- Rear cover of a machine-tool motor: protects the encoder from coolant jets and carries the feedback connector.
- Datum: the rear bracket's end face, on the axis; plus is to the rear, angles from +X.
- That face is an octagon, 172 mm across flats, a flat at 0°. M5 threads at radius 86.5 mm, 67.5° and every 90°. At the same radius, 22.5° and every 90°, tie bolts stand in pockets of 7 mm radius, open to the rear and at the corners.
- A foam gasket, 1.5 mm thick and outside a 148 mm circle, must be squeezed to 1 mm and no further.
- Inside: screw heads to radius 67 mm up to 10 mm; the encoder's wiring loops up to 46 mm.
- Connector toward +Y (90°): flange 38.1 mm square, M3 screws on a 29.4 mm square, body 26 mm in diameter and 10 mm deep behind the flange. Under the flange lies a rubber gasket, 39 mm square and 0.8 mm thick when squeezed. The connector stands 22 mm proud and may reach 135 mm from the axis. Plugging pulls on it.
- Room to the rear: 88 mm.
- Frame at 105 °C; oil, knocks.
- 20,000 a year.

Oil, 105 °C and the pull of a plug point to a stiff plastic: PBT with 30 % glass, injection-moulded, which also forms the connector's seat.

The cap is 51 mm long with 3 mm walls. Standing on 1 mm of foam, its roof leaves nearly 3 mm above the wiring. The body is an octagon of 155 mm across flats with 1° of draft. Flutes of 8 mm radius in the corners give the M5 heads and a tool their room.

The 4.5 mm lip covers the bracket's face. Screwed directly, plastic and foam would creep, so the four bosses at the M5 screws, 7 mm high, have 7 mm bores for steel sleeves 8 mm long. These meet the metal and stop the foam at 1 mm. Three small gussets on each of seven flats stiffen the lip between screws. The 5.5 mm holes at the other four corners take no screws: they open into the tie bolts' pockets, outside the seal, and on the axis side of each pocket the lip still presses a strip of foam 4 mm wide onto the metal.

On the eighth flat a 40 mm wide pad, 85 mm from the axis, carries the connector, whose mouth ends near 108 mm. Four holes take metal thread inserts, since M3 threads in plastic would wear. A slide forms the pad's face, window and pockets.

The model, in FreeCAD:

```python
"""Cap. Its z = 0 is the face of the lip, 1 mm behind the bracket's end face; plus is to the rear."""

import math
import FreeCAD as App
import Part
from FreeCAD import Vector

BODY = 172  # across the flats of the lip
CORNER_R = 3
CAP_L = 51
CORNER_CIRCLE = 86.5  # radius on which tie bolts and cap screws stand
TIE_ANGLES = [22.5 + 90 * k for k in range(4)]
CAP_ANGLES = [67.5 + 90 * k for k in range(4)]
CLEARANCE = {3: 3.4, 4: 4.5, 5: 5.5, 6: 6.6}  # ISO 273 medium
CAP_FLATS, CAP_DRAFT = 155, 1
CAP_WALL = 3
LIP_ROOT_R = CAP_WALL / 2  # between wall and lip
LIP_T, CAP_BOSS_R, CAP_BOSS_H = 4.5, 5.2, 7
LIMITER_D = 7
FLUTE_R, FLUTE_BLEND, CAP_EDGE_R = 8, 5.5, 2
GUSSET_PITCH, GUSSET_T, GUSSET_H = 16, 1.8, 3
FEEDBACK_Z, FEEDBACK_PAD, FEEDBACK_PAD_Y = 26, 40, 85
CAP_POCKETS, CAP_POCKET_W, CAP_POCKET_L = (-11, 0, 11), 9, 2.6
FEEDBACK_WINDOW, INSERT_D, INSERT_L = 33, 4, 6
FEEDBACK = dict(flange=38.1, holes=29.4, thread=31.8, nose=29.4, bore=27, back=26, gasket=39, pin=1.6)
Z_AXIS = Vector(0, 0, 1)


def polar(radius, angle):
    return radius * math.cos(math.radians(angle)), radius * math.sin(math.radians(angle))


def ring_of(radius, angles, z=0):
    return [Vector(*polar(radius, a), z) for a in angles]


def square_of(pitch):
    return [Vector(x * pitch / 2, y * pitch / 2, 0) for x, y in ((1, 1), (-1, 1), (-1, -1), (1, -1))]


def lean(length, angle):
    return length * math.tan(math.radians(angle))


def facing_y(y, z):
    """A plane on the receptacles' side; its own y points to the motor's front."""
    return App.Placement(Vector(0, y, z), App.Rotation(Vector(1, 0, 0), -90))


def profile(corners):
    """A closed wire through corners (x, y) or (x, y, radius)."""
    points = [Vector(c[0], c[1], 0) for c in corners]
    count = len(points)
    runs = []
    for i, corner in enumerate(corners):
        point = points[i]
        if len(corner) == 2:
            runs.append([point])
            continue
        radius = corner[2]
        back = (points[i - 1] - point).normalize()
        ahead = (points[(i + 1) % count] - point).normalize()
        half = back.getAngle(ahead) / 2
        inward = (back + ahead).normalize()
        reach = radius / math.tan(half)
        runs.append([point + back * reach, point + inward * (radius / math.sin(half) - radius), point + ahead * reach])
    edges = []
    for i, run in enumerate(runs):
        if len(run) == 3:
            edges.append(Part.Arc(*run).toShape())
        edges.append(Part.LineSegment(run[-1], runs[(i + 1) % count][0]).toShape())
    return Part.Wire(edges)


def fluted(sides, apothem, circle, flute_r, blend):
    """A regular polygon with a round flute at each corner, blended into the flats."""
    step = 360 / sides
    flute = Vector(*polar(circle, step / 2), 0)
    x = apothem - blend
    y = flute.y - math.sqrt((flute_r + blend) ** 2 - (flute.x - x) ** 2)
    turn = math.degrees(math.atan2(flute.y - y, flute.x - x))
    upper = [Vector(x, y, 0) + Vector(*polar(blend, a), 0) for a in (0, turn / 2, turn)]
    lower = [Vector(p.x, -p.y, 0) for p in reversed(upper)]
    flute_end = App.Rotation(Z_AXIS, step).multVec(lower[0])
    side = [
        Part.Arc(*lower).toShape(),
        Part.LineSegment(lower[-1], upper[0]).toShape(),
        Part.Arc(*upper).toShape(),
        Part.Arc(upper[-1], Vector(*polar(circle - flute_r, step / 2), 0), flute_end).toShape(),
    ]
    return Part.Wire([e.rotated(Vector(), Z_AXIS, step * k) for k in range(sides) for e in side])


def drafted(outline, start, end, angle):
    """An outline, given as a function of its inset, drawn from z = start to z = end; it narrows by the draft angle."""
    near = outline(0).translated(Vector(0, 0, start))
    far = outline(lean(abs(end - start), angle)).translated(Vector(0, 0, end))
    return Part.makeLoft([near, far], True, True)


def boss(radius, root, tip, angle):
    """A drafted round boss, with this radius at its tip."""
    height = abs(tip - root)
    return Part.makeCone(radius + lean(height, angle), radius, height, Vector(0, 0, root), Vector(0, 0, tip - root))


def octagon(inset):
    """The lip's outline."""
    radius = (BODY / 2 - inset) / math.cos(math.radians(22.5))
    return profile([(*polar(radius, 22.5 + 45 * k), CORNER_R - inset) for k in range(8)])


def rectangle(width, height, corner):
    return profile([(p[0] * width / 2, p[1] * height / 2, corner) for p in ((1, 1), (-1, 1), (-1, -1), (1, -1))])


def pad_window(inset):
    """The opening behind a receptacle, with a boss left for each screw."""
    return fluted(4, FEEDBACK_WINDOW / 2 - inset, FEEDBACK["holes"] / math.sqrt(2), INSERT_D + inset, 2 - inset)


def cap_outline(inset):
    """The cap's octagon, with a flute behind each of the eight corner bosses."""
    return fluted(8, CAP_FLATS / 2 - inset, CORNER_CIRCLE, FLUTE_R + inset, FLUTE_BLEND - inset)


def cap_room():
    top = CAP_L - CAP_WALL
    room = drafted(lambda inset: cap_outline(CAP_WALL + inset), 0, top, CAP_DRAFT)
    return room.makeFillet(1.2, [e for e in room.Edges if e.CenterOfMass.z > top - 0.01])


def gusset():
    root = CAP_FLATS / 2 - 1
    wires = []
    for z, reach, thick in ((LIP_T, BODY / 2 - 1.5, GUSSET_T), (LIP_T + GUSSET_H, root + 0.5, GUSSET_T - 0.4)):
        wires.append(Part.makePolygon([
            Vector(root, -thick / 2, z),
            Vector(reach, -thick / 2, z),
            Vector(reach, thick / 2, z),
            Vector(root, thick / 2, z),
            Vector(root, -thick / 2, z),
        ]))
    return Part.makeLoft(wires, True)


def cap_pad_outline():
    """In the pad's own plane."""
    half, front = FEEDBACK_PAD / 2, FEEDBACK_Z - LIP_T + 1
    return profile([(half + 0.4, front), (-half - 0.4, front), (-half + 0.3, -half - 0.5, 4), (half - 0.3, -half - 0.5, 4)])


pad = facing_y(FEEDBACK_PAD_Y, FEEDBACK_Z)
pad_h = FEEDBACK_PAD_Y - CAP_FLATS / 2

cap = drafted(cap_outline, 0, CAP_L, CAP_DRAFT)
cap = cap.makeFillet(CAP_EDGE_R, [e for e in cap.Edges if e.CenterOfMass.z > CAP_L - 0.01])
cap = cap.fuse(drafted(octagon, 0, LIP_T, 2)).removeSplitter()
# the foot of the wall, inside the lip's own edge
lip_root = [
    e for e in cap.Edges
    if abs(e.BoundBox.ZMin - LIP_T) < 0.01 and abs(e.BoundBox.ZMax - LIP_T) < 0.01
    and math.hypot(e.CenterOfMass.x, e.CenterOfMass.y) < BODY / 2 - 2
]
cap = cap.makeFillet(LIP_ROOT_R, lip_root)

corner_boss = boss(CAP_BOSS_R, LIP_T - 1, CAP_BOSS_H, 2)
cap = cap.fuse([corner_boss.translated(p) for p in ring_of(CORNER_CIRCLE, TIE_ANGLES + CAP_ANGLES)]).removeSplitter()
tie_hole = boss(CLEARANCE[5] / 2, CAP_BOSS_H, 0, 0.6)
holes = [tie_hole.translated(p) for p in ring_of(CORNER_CIRCLE, TIE_ANGLES)]
holes += [Part.makeCylinder(LIMITER_D / 2, CAP_BOSS_H, p) for p in ring_of(CORNER_CIRCLE, CAP_ANGLES)]
cap = cap.cut(holes)

rib = gusset()
gussets = [
    rib.translated(Vector(0, GUSSET_PITCH * n, 0)).rotated(Vector(), Z_AXIS, 135 + 45 * k)
    for k in range(7) for n in (-1, 0, 1)
]
cap = cap.fuse(gussets).removeSplitter()
pad_face = Part.Face(cap_pad_outline()).transformed(pad.toMatrix())
cap = cap.fuse(pad_face.extrude(Vector(0, -pad_h - 2, 0))).removeSplitter()
cap = cap.cut(cap_room())

cap = cap.cut(drafted(pad_window, 0, -pad_h - CAP_WALL - 2, 1).transformed(pad.toMatrix()))
inserts = [
    Part.makeCylinder(INSERT_D / 2, INSERT_L + 1.5, p, Vector(0, 0, -1)).transformed(pad.toMatrix())
    for p in square_of(FEEDBACK["holes"])
]
cap = cap.cut(inserts)
pocket = drafted(
    lambda inset: rectangle(CAP_POCKET_W - 2 * inset, CAP_POCKET_L - 2 * inset, 0.6 - inset), 0, -pad_h, 1
)
pockets = [
    pocket.translated(Vector(x, FEEDBACK_Z - LIP_T - CAP_POCKET_L / 2, 0)).transformed(pad.toMatrix())
    for x in CAP_POCKETS
]
cap = cap.cut(pockets).removeSplitter()

result = cap
Part.show(result)
```
